Lower half of a 42 kg survey drone's fuselage. Datum: its axis, midway between the lift rotors; x forward, z up, mm.
- Meets the upper half at z 0 from x -520 to 790; half width 43 at the tail, 139 at x 230, 12 at the nose.
- Belly no lower than z -125.
- Legs 42 wide at x 315 and -185 pass through, 18 to 98 either side of centre.
- A 202 x 160 payload plate enters from below at x 34.
- A camera arm at x 551 needs 96 clear.
- A motor controller, 84 x 34, enters at x -435; its M4 screws are at x -490 and -380.
- Left: 16 mm stop button at x 495, z -21. Right: 6.35 mm antenna sockets at x 478, z -18 and x -262, z -36.
- M4 hatch screws at x -88 and 147, y ±55.
- Landing: up to 700 N a leg pair, through pads 50 long and 58 high on both sides.
- Rain and dust; 120 a year.

A large, shallow, doubly curved skin at 120 a year suits sheet forming: one tool, no lay-up. I use polycarbonate with a 1.1 mm wall, because it takes knocks without shattering. A hollow tool puts the accurate face outside. The seam runs along the widest line, so the shell lifts straight out.

All openings are routed afterwards, with rounded corners so that cracks don't start there. The leg windows are 45 wide, 1.5 clear on each side. The payload opening is 206 x 164, 2 clear all round. The controller gets 92 x 38 and the camera arm a 100 mm hole. The button hole is 16.2, the antenna holes 6.5 and the M4 holes 4.5.

The landing load leaves each pad through two edges 58 high. On both sides together that is 4 x 58 x 1.1 = 255 mm², so 700 N makes about 2.7 MPa of shear. The wall needs no local thickening, which a formed sheet couldn't give anyway.

CAD program (CadQuery, mm):

```python
"""Lower shell."""

import math
import cadquery as cq

HANDS = (-1, 1)
RIM = 0.09  # half of the bond line between two half skins
LEAN = 0.04  # draft of a full section at its rim
HULL_WALL = 1.1
HULL_ROWS = (  # x, half width, height, depth, fullness above, fullness below
    (-520, 43, 46, 43, 2.2, 2.2), (-450, 63, 62, 57, 2.4, 2.6), (-350, 87, 88, 77, 2.6, 3.0), (-250, 106, 115, 94, 2.7, 3.1),
    (-150, 121, 135, 103, 2.8, 3.2), (50, 136, 151, 106, 2.8, 3.3), (230, 139, 158, 102, 2.8, 3.3), (380, 131, 154, 97, 2.8, 3.3),
    (520, 110, 135, 86, 2.6, 3.1), (650, 76, 98, 63, 2.3, 2.6), (740, 43, 53, 37, 2.1, 2.2), (770, 26, 30, 24, 2, 2), (790, 12, 12, 12, 2, 2))
HULL_RATES = [[(v - u) / (b[0] - a[0]) for u, v in zip(a, b)] for a, b in zip(HULL_ROWS, HULL_ROWS[1:])]
HULL_SLOPES = [
    HULL_RATES[0],
    *([2 * p * q / (p + q) if p * q > 0 else 0 for p, q in zip(a, b)] for a, b in zip(HULL_RATES, HULL_RATES[1:])),
    HULL_RATES[-1],
]
TAIL_X, NOSE_X = HULL_ROWS[0][0], HULL_ROWS[-1][0]
ANTENNAS = ((478, -18), (-262, -36))  # on the right side: x, z
BUTTON_AT = (495, -21)
BUTTON_D = 16
BAY_X = 34
PAYLOAD_PLATE = (202, 160)
BELLY_SCREWS = ((-88, -55), (-88, 55), (147, -55), (147, 55))
LEG_XS = (315, -185)
LEG_ROOT_Y = 18
LEG_WIDTH = 42
LEG_WINDOW_Y = 98
PUSHER_CONTROLLER_X = -435
CONTROLLER_SIZE = (84, 34, 20)
COOLER_SCREW_X = 56
BALL_X = 551
COLLAR_BORE = 100


def blend(x):
    """The row at x, on curves that never overshoot the given rows and run on straight past the ends."""
    rows, slopes = HULL_ROWS, HULL_SLOPES
    k = min(max(sum(row[0] <= x for row in rows) - 1, 0), len(rows) - 2)
    step = rows[k + 1][0] - rows[k][0]
    t = (x - rows[k][0]) / step
    if not 0 <= t <= 1:
        return [u + rate * t * step for u, rate in zip(rows[k], HULL_RATES[k])]
    return [(1 + 2 * t) * (1 - t) ** 2 * a + t * (1 - t) ** 2 * step * p + t * t * (3 - 2 * t) * b + t * t * (t - 1) * step * q
            for a, b, p, q in zip(rows[k], rows[k + 1], slopes[k], slopes[k + 1])]


def sounding(x, y, z):
    """How deep a point lies under the body's surface, and the way out."""
    def level(x, y, rise):
        _, half, above, below, full_above, full_below = blend(x)
        high, n = (above, full_above) if z >= 0 else (below, full_below)
        return ((abs(y) / (half - LEAN * (n - 2) * min(rise, high))) ** n + (rise / high) ** n) ** (1 / n)

    e, rise = 0.01, abs(z)
    here = level(x, y, rise)
    out = (
        (level(x + e, y, rise) - level(x - e, y, rise)) / 2,
        (level(x, y + e, rise) - level(x, y - e, rise)) / 2,
        math.copysign(level(x, y, rise + e) - here, z),
    )
    size = math.hypot(*out)
    return (1 - here) * e / size, tuple(v / size for v in out)


def reach(start, way, inset=0):
    """Where a ray from inside the body comes to inset under its surface."""
    near, far = 0, 200 / math.hypot(*way)
    for _ in range(19):
        middle = (near + far) / 2
        point = tuple(s + w * middle for s, w in zip(start, way))
        near, far = (middle, far) if sounding(*point)[0] > inset else (near, middle)
    return point


def on_skin(start, way):
    """A place on the surface, z pointing out and x forward."""
    point = reach(start, way)
    out = cq.Vector(*sounding(*point)[1])
    return cq.Location(cq.Plane(cq.Vector(*point), cq.Vector(1, 0, 0) - out * out.x, out))


def arch(x, side, inset=0, count=12):
    """Points (y, z) of the half section above (side 1) or below (-1), from left to right."""
    row = blend(x)
    turns = [k * math.pi / 2 / count for k in range(count + 1)]
    left = [reach((x, 0, side * RIM), (0, row[1] * math.cos(t), side * row[2 if side > 0 else 3] * math.sin(t)), inset)[1:] for t in turns]
    return left + [(-y, z) for y, z in left[-2::-1]]


def curve(points):
    return cq.Edge.makeSpline([cq.Vector(*p) for p in points], parameters=list(range(len(points))))


def line(p, q):
    return cq.Edge.makeLine(cq.Vector(*p), cq.Vector(*q))


def stations(x0, x1):
    """Places for the sections of a loft; they stand closer where the shape changes fast."""
    fine = [blend(x0 + (x1 - x0) * k / 800) for k in range(801)]
    run = [0]
    for a, b in zip(fine, fine[1:]):
        run.append(run[-1] + math.hypot(b[0] - a[0], 3 * (b[1] - a[1]), 3 * (b[2] - a[2])))
    count = max(round(run[-1] / (14 + max(row[1] for row in HULL_ROWS) / 8)), 6)
    places = []
    for k in range(count):
        mark = run[-1] * k / count
        n = sum(r <= mark for r in run) - 1
        places.append(x0 + (x1 - x0) * (n + (mark - run[n]) / (run[n + 1] - run[n])) / 800)
    return [*places, x1]


def half_shell(side, x0, x1, wall):
    """The upper (side 1) or lower (-1) half of the body from x0 to x1 as a thin skin, open at both ends."""
    def section(x):
        outer, inner = ([(x, y, z) for y, z in arch(x, side, depth)] for depth in (0, wall))
        return cq.Wire.assembleEdges([curve(outer), line(outer[-1], inner[-1]), curve(inner[::-1]), line(inner[0], outer[0])])

    return cq.Solid.makeLoft([section(x) for x in stations(x0, x1)])


ANTENNA_PLACES = [on_skin((x, 0, z), (0, -1, 0)) for x, z in ANTENNAS]
BELLY_HATCH_SCREWS = [on_skin((x, y, -1), (0, 0, -1)) for x, y in BELLY_SCREWS]
BUTTON = on_skin((BUTTON_AT[0], 0, BUTTON_AT[1]), (0, 1, 0))
HULL_COOLER = on_skin((PUSHER_CONTROLLER_X, 0, -1), (0, 0, -1))


def cooler_screws(cooler):
    return [cooler * cq.Location((x, 0, 0)) for x in (-COOLER_SCREW_X, COOLER_SCREW_X)]


def belly_opening(points, length, width, radius):
    return (
        cq.Workplane("XY")
        .pushPoints(points)
        .rect(length, width)
        .extrude(-200)
        .edges("|Z")
        .fillet(radius)
    )


leg_windows = [(x, hand * (LEG_ROOT_Y - 4 + LEG_WINDOW_Y) / 2) for x in LEG_XS for hand in HANDS]

shell = (
    cq.Workplane(obj=half_shell(-1, TAIL_X, NOSE_X, HULL_WALL))
    .cut(cq.Workplane("XY").center(BALL_X, 0).circle(COLLAR_BORE / 2).extrude(-200))
    .cut(belly_opening(leg_windows, LEG_WIDTH + 3, LEG_WINDOW_Y - LEG_ROOT_Y + 4, 5))
    .cut(belly_opening([(PUSHER_CONTROLLER_X + 1, 0)], CONTROLLER_SIZE[0] + 8, CONTROLLER_SIZE[1] + 4, 5))
    .cut(belly_opening([(BAY_X, 0)], PAYLOAD_PLATE[0] + 4, PAYLOAD_PLATE[1] + 4, 8))
)

for places, d in ((ANTENNA_PLACES, 6.5), (cooler_screws(HULL_COOLER) + BELLY_HATCH_SCREWS, 4.5), ([BUTTON], BUTTON_D + 0.2)):
    drill = cq.Workplane("XY").cylinder(10, d / 2).val()
    shell = shell.cut(cq.Compound.makeCompound([drill.moved(place) for place in places]))

result = shell
```
